- Drives the first gear stage of a camera head's pan axis, straight from the motor.
- Datum: the motor's mounting face, measured along its shaft.
- Shaft: 4 mm, ending at 22 mm, with a 0.5 mm deep flat from 13.5 mm to its end.
- Mating gear: brass, module 0.5, 108 teeth, 20 degree pressure angle, from 15 to 21 mm. The centres are 33.75 mm apart.
- Motor screw heads reach to 11 mm.
- Torque: 0.1 N m at most, at 2,400 rpm, in both directions.
- Enclosed and lightly greased.
- Yearly need: 100.

The centre distance settles the tooth count: 2 x 33.75 / 0.5 = 135 teeth, less 108, leaves 27. That gives a 4:1 step and needs no profile shift against undercut.

Each pinion tooth meets the gear four times as often as a gear tooth does, so the pinion is the harder of the two: stainless steel 303 against brass. The load is small. At 0.1 N m the tooth force is 15 N, or about 14 MPa at the root.

It is 8 mm long, 1 mm over the gear on either side, so small errors along the shaft cost no face width. It starts at 14 mm, clear of the screw heads.

There is no hub or set screw. The bore is 4.03 mm with a broached flat, which carries the torque while adhesive holds the pinion in place. The blank is turned from bar and hobbed.

The part in FreeCAD (millimetres):

```python
"""Pan pinion. z runs along the motor's shaft, and the motor's mounting face lies at z = 19."""

import math
import FreeCAD as App
import Part
from FreeCAD import Vector

SLIP = 0.03  # added to the bore, so that it slides onto the shaft
PRESSURE_ANGLE = 20
BACKLASH = 0.06
SPUR_MODULE = 0.5
PAN_TEETH = (108, 27)
SPUR_X = (34, 40)
SERVO_SHAFT = 4
SERVO_FLAT = 0.5


def polar(r, angle):
    return r * math.cos(math.radians(angle)), r * math.sin(math.radians(angle))


def gear_outline(module, teeth, z=0):
    """Involute teeth, one centred on +x."""
    pitch, involute = module * teeth / 2, lambda a: math.tan(a) - a
    root, tip = pitch - 1.25 * module, pitch + module
    pressure = math.radians(PRESSURE_ANGLE)
    base = pitch * math.cos(pressure)
    thickness = (math.pi * module - BACKLASH) / 4

    def half(r):
        return math.degrees(thickness / pitch + involute(pressure) - involute(math.acos(min(base / r, 1))))

    def point(r, side, n):
        return Vector(*polar(r, 360 * n / teeth + side * half(r)), z)

    edges = []
    for k in range(teeth):
        right, left = [[point(r, side, k) for r in (base, (base + tip) / 2, tip)] for side in (-1, 1)]
        edges += [
            Part.Arc(*right).toShape(),
            Part.makeLine(right[-1], left[-1]),
            Part.Arc(*left[::-1]).toShape(),
        ]
        gap = [point(base, 1, k), point(root, 1, k), point(root, -1, k + 1), point(base, -1, k + 1)]
        edges += [Part.makeLine(a, b) for a, b in zip(gap, gap[1:])]
    return Part.Face(Part.Wire(edges))


PINION_BORE = SERVO_SHAFT + SLIP
PINION_FLAT = PINION_BORE / 2 - SERVO_FLAT  # from the axis


def pinion(teeth):
    """Bonded on the flat of the servo's shaft."""
    z = SPUR_X[0] - 1
    height = SPUR_X[1] - SPUR_X[0] + 2
    gear = gear_outline(SPUR_MODULE, teeth, z).extrude(Vector(0, 0, height))
    bore = Part.makeCylinder(PINION_BORE / 2, height + 2, Vector(0, 0, z - 1))
    flat = Part.makeBox(PINION_BORE, 2 * PINION_BORE, height + 4, Vector(PINION_FLAT, -PINION_BORE, z - 2))
    return gear.cut(bore.cut(flat))


result = pinion(PAN_TEETH[1])
Part.show(result)
```
